Design the plate on which the sensor mast of a driverless pallet truck stands. Its top lies 670 mm above the floor. Positions are sideways from the centre line and forward from the bulkhead.

- It joins the bulkhead's front face and the top edges of two cheeks, 10 mm thick and 326 apart inside, which run 82 mm forward.
- The mast's axis is 52 forward. Its foot is 96 mm square and has four M8 screws on a 72 mm square, and cables come down its 44 mm bore.
- Two antennas hang through from above, 55 to either side and 37 forward. Each ends in a 6 mm socket, 3 mm below the plate's top, and its plug comes from below.
- Cover screws, M5: 186 to either side at 104 forward, and 196 at 70 forward.
- Someone may pull with 300 N at the mast's top, 1,900 mm above the floor.
- 300 a year.

A pull at the mast's top puts 300 N × 1.23 m = 369 N m on the plate. Across the 72 mm screw square that is 5.1 kN a pair, or 2.6 kN a screw. At 12 mm thick, the plate gives each M8 one and a half diameters of thread, so no nuts have to be held from below.

It is S355, laser-cut, welded to the bulkhead and both cheeks, and only then drilled and tapped in a jig. The mast's rear screws stand only 16 mm from the bulkhead's weld, which would distort threads cut before it. The mast's foot ends 4 mm from the bulkhead, so along the foot the plate is welded to it from below only.

The plate is 412 wide and 112 deep. It reaches past the cheeks because the cover screws lie outside them, and leaves 10 mm beyond the outermost pair.

The 44 mm hole continues the mast's bore without a ledge for cables to catch on. Two 24 mm holes give room for the antennas' sockets and their plugs.

CAD program (CadQuery, mm):

```python
"""Mast deck. The bulkhead's front face is at y = 372 and forward is -y; z = 0 is the plate's underside."""

import cadquery as cq

SIDES = (-1, 1)
TOP_SCREW, ARCH_TOP_SCREW = (186, 268), (196, 302)
DECK_SCREWS = [(s * x, y) for x, y in (TOP_SCREW, ARCH_TOP_SCREW) for s in SIDES]
ANTENNA_X = 55
ANTENNA_Y = 335
BULKHEAD_Y = 372
MAST_DECK_Y = 260
MAST_DECK_T = 12
MAST_Y, MAST_D, MAST_WALL = 320, 50, 3
MAST_SCREWS = (72, 72)

deck = (
    cq.Workplane("XY", origin=(0, MAST_DECK_Y, 0))
    .box(2 * (ARCH_TOP_SCREW[0] + 10), BULKHEAD_Y - MAST_DECK_Y, MAST_DECK_T, centered=(True, False, False))
    .edges("|Z and <Y")
    .fillet(8)
)

deck = (
    deck.faces(">Z")
    .workplane(origin=(0, 0, 0))
    .pushPoints([(0, MAST_Y)])
    .hole(MAST_D - 2 * MAST_WALL)
    .pushPoints([(s * ANTENNA_X, ANTENNA_Y) for s in SIDES])
    .hole(24)
    .pushPoints([(0, MAST_Y)])
    .rect(*MAST_SCREWS, forConstruction=True)
    .vertices()
    .hole(8)
    .pushPoints(DECK_SCREWS)
    .hole(5)
)

result = deck
```
